Each tool has two check valves, and one pattern of screw should close both, so 4,000 are needed a year. The port is threaded M10 x 1 and narrows to an 8 mm chamber at a sharp reamed edge, 12.5 mm below the outer end of the space that the screw may fill; the thread begins 2 mm out from that edge, and the ball and spring are laid out for a screw face 0.5 mm inside it. In the inlet valve a 7 mm ball must shut on this face against 700 bar, while in the outlet valve the face carries a light spring of 5.2 mm inside and 6 mm outside diameter; in both, oil flows through the screw, and none may leak round it.

One hollow screw does both jobs. Its 4.5 mm bore passes the oil, and the bore's inner edge is the inlet ball's seat, on which the ball presses with 70 x 15.9 = 1.1 kN. The 7 mm face round it gives the outlet spring a foot.

A 90 degree cone runs from that face out to 8.7 mm. It meets the chamber's edge at 8 mm, which is 0.5 mm behind the face, so the seal and the position of the face come from one contact. No soft washer has to stand the pressure.

In the inlet, the oil pushes the screw out with 70 x 50.3 = 3.5 kN. The thread is 9 mm long, and the screw is 42CrMo4, turned from bar. A 5 mm hexagon socket, 4 mm deep, drives it from the outer end and leaves the way through open.

The model, in CadQuery:

```python
"""Valve screw. Z = 0 is its inner face, 0.5 mm inside the chamber's edge, and Z points out of the port."""

import math
import cadquery as cq

DRILL_POINT = 118
INLET_SEAT_D = 4.5
PORT_M = 10
SCREW_L, SCREW_NOSE_D, SCREW_NOSE_L, SCREW_FACE_D = 13, 8.7, 4, 7
SCREW_KEY, PILOT = (5, 4), 0.1  # socket for an ISO 2936 key: across flats, depth; its pilot hole is so much wider


def point(d):
    """Height of a drill's cone over the diameter d."""
    return d / 2 / math.tan(math.radians(DRILL_POINT / 2))


def turned(*corners):
    """A solid about Z from the corners (diameter, z) of its half section."""
    return (
        cq.Workplane("XZ")
        .polyline([(d / 2, z) for d, z in corners])
        .close()
        .revolve(360, (0, 0), (0, 1))
    )


def key_socket(mouth, af, depth):
    """A broached hexagon socket with its pilot hole, going down from z = mouth."""
    d, bottom = af + PILOT, mouth - depth - 1
    pilot = turned((0, mouth + 1), (d, mouth + 1), (d, bottom), (0, bottom - point(d)))
    return (
        cq.Workplane("XY", origin=(0, 0, mouth))
        .polygon(6, af / math.cos(math.radians(30)))
        .extrude(-depth)
        .union(pilot)
    )


screw = (
    turned((0, 0), (SCREW_FACE_D, 0), (SCREW_NOSE_D, (SCREW_NOSE_D - SCREW_FACE_D) / 2), (SCREW_NOSE_D, SCREW_NOSE_L - 0.65),
           (PORT_M, SCREW_NOSE_L), (PORT_M, SCREW_L), (0, SCREW_L))
    .faces(">Z").edges().chamfer(0.65)
    .faces(">Z").workplane(origin=(0, 0, SCREW_L)).hole(INLET_SEAT_D)
    .cut(key_socket(SCREW_L, *SCREW_KEY))
)

result = screw
```
